The elevator of a slow flapping drone is a flat triangle of three 3 mm carbon tubes that needs a covering, ten times a year. From the pivot, with y aft in mm, the centre tube lies on x = 0, and the edge tubes run out at 35 degrees either side from an apex at y = -3. All end at y = 380. The tubes start in a nylon hub that stands higher than the covering: its middle finger is 6 mm wide and reaches y = 49, and its two outer fingers reach y = 31.5 around x = ±20 to 25. Air at 6 m/s loads the surface with about 2 N. Mass at the tail is costly.

Two newtons over 0.1 m2 is very little, so the lightest cloth that doesn't tear will do. Ripstop nylon of 48 g/m2, 0.1 mm thick, weighs about 5 g here. I laser-cut it in one flat piece, since the heat also seals the edge and saves a sewn hem.

The cloth is glued on top of the tubes. It reaches 3 mm sideways past the edge tubes' axes, which covers their whole width. At the rear it is 542 mm wide and ends level with the tubes at y = 380.

At the front it is cut out round the hub, because it would otherwise ride up on the fingers. It stays at least 1 mm clear of all three fingers, and starts at y = 50 behind the middle one. The corners are rounded so that no tear starts there.

The model, in FreeCAD:

```python
"""Elevator cloth."""

import math
import FreeCAD as App
import Part
from FreeCAD import Vector

CLOTH = 0.1                                     # 48 g/m2 ripstop nylon
SWEEP = 35
TAIL_APEX = -3
TAIL_CHORD = 380
CENTRE_SOCKET = (35, 49)


def rounded(corners):
    """A flat outline through (u, v, corner radius)."""
    points = [Vector(x, y, 0) for x, y, r in corners]
    arcs = []
    for i, (x, y, r) in enumerate(corners):
        corner = points[i]
        back = (points[i - 1] - corner).normalize()
        ahead = (points[(i + 1) % len(points)] - corner).normalize()
        half_angle = back.getAngle(ahead) / 2
        setback = r / math.tan(half_angle)
        middle = (back + ahead).normalize() * (r / math.sin(half_angle) - r)
        arcs.append((corner + back * setback, corner + middle, corner + ahead * setback))
    edges = []
    for i, (start, middle, end) in enumerate(arcs):
        edges.append(Part.LineSegment(arcs[i - 1][2], start).toShape())
        edges.append(Part.Arc(start, middle, end).toShape())
    return Part.Face(Part.Wire(edges))


def tail_half_width(y):
    return (y - TAIL_APEX) * math.tan(math.radians(SWEEP))


hem, front = 3, CENTRE_SOCKET[1] + 1
half = [(4.5, front, 1), (5.5, 35, 1), (14, 26, 1), (20.5, 33, 1), (tail_half_width(33) + hem, 33, 0.5), (tail_half_width(TAIL_CHORD) + hem, TAIL_CHORD, 1)]
cloth = rounded(half + [(-x, y, r) for x, y, r in half[::-1]]).extrude(Vector(0, 0, CLOTH))

result = cloth
Part.show(result)
```
